- Cushions the end stops of a robot's two lowest joints when one overruns slowly. Three per robot, 600 a year.
- It sits on a steel post 27.9 mm thick that stands 72 mm out of a casting, with a 1 mm chamfer at its tip.
- A flat-sided iron lug swings against the post. Measured from the casting, it covers the post from 35 mm up to the tip on one joint, and from 50 mm on the other.
- At the end of the working range the lug is still 23 mm from the post's axis at the nearest place. The cushion must not touch it yet, but should meet it within about two degrees more, at a radius of 150 mm.
- Slow overrun: 1800 N m at 150 mm, or 12 kN. The lug that starts at 50 mm strikes with 1500 N m at a radius of 280 mm, or 5.4 kN. After a full-speed crash it may be scrapped.
- Grinding dust and grease. It must stay on without glue and be changed by hand.

The lug stops 23 mm from the post's axis, so the outside diameter must stay under 46 mm. I choose 44 mm. Stretched over the post, it grows to about 44.6 mm. That leaves 0.7 mm of gap, about 0.3 degrees at 150 mm, and a wall of 8.3 mm to squeeze.

The part is a plain ring of polyurethane, 92 Shore A, cut from tube. A plain ring needs no mould, and one length of tube gives many of them.

The bore is 27 mm on a 27.9 mm post. The 3% stretch holds it in place, and a fitter can still push it on over the chamfer.

It is 36 mm long and sits flush with the post's tip, so it covers the post from 36 mm up, where both lugs strike. Spread over 36 × 27.9 mm, 12 kN is about 12 MPa. That is an average, and a low one: the flat lug touches a strip that wide only once it has sunk 4.9 mm into the 8.3 mm wall, so the middle of the strip bears more. The other lug bears on only the top 22 mm, but with 5.4 kN, or about 9 MPa reckoned the same way. Whether the rubber takes that repeatedly is to be tested.

CAD program (CadQuery, mm):

```python
"""Stop sleeve. z = 0 is its lower end, 36 mm up the post from the casting; z = 36 is flush with the post's tip."""

import cadquery as cq

d = 28  # the post
sleeve, cushion = 44, 36  # the sleeve and its length
STOP_STRETCH = 1

# 92 Shore A, stretched over its post
buffer = (
    cq.Workplane("XY")
    .circle(sleeve / 2)
    .circle((d - STOP_STRETCH) / 2)
    .extrude(cushion)
)

result = buffer
```
